This seat joins the left rear caster of a transport robot to its chassis and also carries a post of the deck above. With the datum on the floor midway between the drive wheels (x to the left, y to the rear, z up), the caster's 78 mm square top plate lies at z = 100, centred on x = 165, y = 240, with M6 screws on a 60 mm square, and its wheel sweeps a radius of 67 mm; the deck post is screwed on with an M8 at (111, 186) and an antenna with an M8 stud at (111, 269). The pan's top is at z = 31, with slots 20.2 mm long along y at x = 90, y = 197.5 and 257.5, and a cross wall from y = 170 to 173 has a notch 12.2 mm wide at x = 196 with its floor at z = 100; the caster pushes up with 1 kN, its contact up to 25 mm off the swivel axis, and 300 are needed a year.

The seat has to bring 1 kN from beside the wheel down to the pan, with nothing inside the wheel's sweep. An angle does that: a top flange over the caster, and one leg at x = 87 to 93, which clears the 67 mm sweep by 5 mm.

It is laser-cut and folded from 6 mm S235, then welded in. With the contact swung out to x = 190, the lever to the leg's middle is 100 mm. If the leg alone held it, 100 Nm on 109 x 6²/6 = 654 mm³ would give 153 MPa, below the 235 MPa yield. The pan under it could not hold that alone: 100 Nm on its 3 mm floor, 109 x 3²/6 = 163.5 mm³, would give 612 MPa, far above yield. So the cross wall has to take the twist, and the seat must be welded to it along flange and leg, as well as to the pan.

Two tabs on the leg enter the pan's slots, and a 12 mm lug rests in the wall's notch, so the piece sets its own height before welding. At 6 mm the flange takes the caster's M6 threads directly. The post's screw and the antenna's stud pass 9 mm holes. These start 5.5 mm from the bend, where folding would pull them oval, so they are drilled after it.

CAD program (OpenSCAD, mm):

```openscad
// Caster seat A.

$fn = 96;

WALL = 3;  // formed covers
SKIRT_Z = 25;
CLEAR_M8 = 9;
PLATE = 3;  // folded steel
PAN_Z = SKIRT_Z + WALL;
FLOOR = PAN_Z + PLATE;
CROSS_Y = 170;
CASTER_X = 165;
CASTER_Y = 240;
CASTER_H = 100;
CASTER_HOLES = 60;
CASTER_HOLE_D = 6;
SEAT_T = 6;
SEAT_R = 8;
SEAT_X = 87;
SEAT_Y = [CROSS_Y + PLATE, 282];
CASTER_SEAT_X = 208;
TAB = 20;
SEAT_TABS = 60;
SEAT_LUG = 12;
POST_X = 111;
POST_Y = 186;
SEAT_TOP = CASTER_H + SEAT_T;
ANTENNA_AT = [POST_X, SEAT_Y[0] + SEAT_Y[1] - POST_Y];
EPS = 0.01;

function grid(dx, dy, nx = 2, ny = 2, at = [0, 0]) =
    [for (i = [0 : nx - 1], j = [0 : ny - 1])
        at + [(i - (nx - 1) / 2) * dx, (j - (ny - 1) / 2) * dy]];

function arc(centre, r, from, to, steps = $fn / 4) =
    [for (i = [0 : steps])
        let (a = from + (to - from) * i / steps)
        centre + r * [cos(a), sin(a)]];

LEG_TABS = grid(0, SEAT_TABS, 1, 2, [SEAT_X + SEAT_T / 2, (SEAT_Y[0] + SEAT_Y[1]) / 2]);

// Section of the bent sheet: SEAT_R is the inner radius.
module strip(edge) {
    reach = SEAT_R + SEAT_T;
    centre = [SEAT_X + reach, SEAT_TOP - reach];
    polygon(concat(
        [[edge, SEAT_TOP]],
        arc(centre, reach, 90, 180),
        [[SEAT_X, FLOOR], [SEAT_X + SEAT_T, FLOOR]],
        arc(centre, SEAT_R, 180, 90),
        [[edge, CASTER_H]]
    ));
}

// Holes along z through the top of the seat.
module pierce(places, diameter) {
    for (p = places)
        translate([p[0], p[1], CASTER_H - EPS])
            cylinder(d = diameter, h = SEAT_T + 2 * EPS);
}

// An angle that stands in the pan, rests on a cross wall and carries a deck post.
module angle_seat(edge) {
    difference() {
        union() {
            translate([0, SEAT_Y[1], 0])
                rotate([90, 0, 0])
                    linear_extrude(SEAT_Y[1] - SEAT_Y[0])
                        strip(edge);

            // Locating tabs in the pan
            for (p = LEG_TABS)
                translate([p[0] - SEAT_T / 2, p[1] - TAB / 2, PAN_Z])
                    cube([SEAT_T, TAB, PLATE + EPS]);

            // Lug on the cross wall
            translate([edge - SEAT_LUG * 3 / 2, SEAT_Y[0] - PLATE, CASTER_H])
                cube([SEAT_LUG, 2 * PLATE, SEAT_T]);
        }
        pierce([[POST_X, POST_Y], ANTENNA_AT], CLEAR_M8);
    }
}

module caster_seat_a() {
    difference() {
        angle_seat(CASTER_SEAT_X);
        pierce(grid(CASTER_HOLES, CASTER_HOLES, at = [CASTER_X, CASTER_Y]), CASTER_HOLE_D);
    }
}

caster_seat_a();
```
